Two power switches on a pulse board need cooling and a firm back. Datum: the board's top face, at the middle of the plane on which the switches are mounted.

Each switch is 5 mm thick and fixed by an M3 × 12 screw, 24.5 mm to either side and 25 mm up. Its body reaches 31 mm up. A 0.5 mm insulating pad lies behind both, because this part is earthed. The board is 2 mm thick and has two holes for M3 × 8 screws from below, 35 mm to either side and 3.5 mm behind the mounting plane. A second board hangs 55 mm above the first.

The instrument releases at most 400 J every 20 s, so 20 W is the upper limit for the heat. Most of that goes into resistors elsewhere. A fan in the rear wall draws in room air at up to 40 °C through slots in the floor behind the boards, so little of it passes this part. Yearly need: 300.

One profile can serve as mounting wall and cooler, so this is an aluminium 6063 extrusion, sawn to 40 mm, anodised, then drilled and tapped, so that bare threads can earth it. That height covers the switches and leaves 15 mm under the upper board for air to leave the fins.

The base is 80 mm wide and 7 mm thick. A 12 mm screw passes the switch and the pad and has 12 − 5.5 = 6.5 mm left, so it holds in the base without coming out behind. The base also has room for the two threads from below, 9 mm deep, with 2 mm of metal on each side.

Nine fins, 2 mm thick and 18 mm long, stand 7.75 mm apart. The gaps are wide enough for an easy die, and both switch screws fall between fins.

Fins and gaps give about 0.016 m², five times the bare back. With about 5 W/m²K in nearly still air, the full 20 W would warm it by 20 / (0.016 × 5) = 250 K, which is far too much. For a rise of 60 K, the switches may give off 0.016 × 5 × 60 = 4.8 W. The real share is far smaller than 20 W, but it is still to be tested against this figure.

The model, in OpenSCAD:

```openscad
// Heat sink.

$fn = 96;

eps = 0.01;

// blind threads
M3_DRILL = 2.5;
M3_DEPTH = 9;
RUN_OUT = 2;
SIDES = [-1, 1];
SINK_W = 80;
SINK_H = 40;
SINK_BASE = 7;
SINK_FIN = [2, 18];
SINK_FINS = 9;
SINK_SCREWS = 70;
IGBT_PITCH = 49;
IGBT_SCREW_Z = 25;

// A rectangle about x = 0, from y0 to y1.
module span(width, y0, y1) {
    translate([-width / 2, y0])
        square([width, y1 - y0]);
}

// An M3 hole that goes down from z = 0, with the tap drill's run-out under it.
module blind_thread() {
    translate([0, 0, -M3_DEPTH])
        cylinder(d = 3, h = M3_DEPTH + eps);
    translate([0, 0, -M3_DEPTH - RUN_OUT])
        cylinder(d = M3_DRILL, h = M3_DEPTH + RUN_OUT);
}

module sink_section() {
    pitch = (SINK_W - SINK_FIN[0]) / (SINK_FINS - 1);

    span(SINK_W, 0, SINK_BASE);
    for (i = [0 : SINK_FINS - 1])
        translate([(i - (SINK_FINS - 1) / 2) * pitch, 0])
            span(SINK_FIN[0], 0, SINK_BASE + SINK_FIN[1]);
}

module sink() {
    difference() {
        linear_extrude(SINK_H)
            sink_section();

        for (side = SIDES) {
            translate([side * SINK_SCREWS / 2, SINK_BASE / 2, 0])
                mirror([0, 0, 1])
                    blind_thread();

            // M3
            translate([side * IGBT_PITCH / 2, -eps, IGBT_SCREW_Z])
                rotate([-90, 0, 0])
                    cylinder(d = 3, h = SINK_BASE + 2 * eps);
        }
    }
}

sink();
```
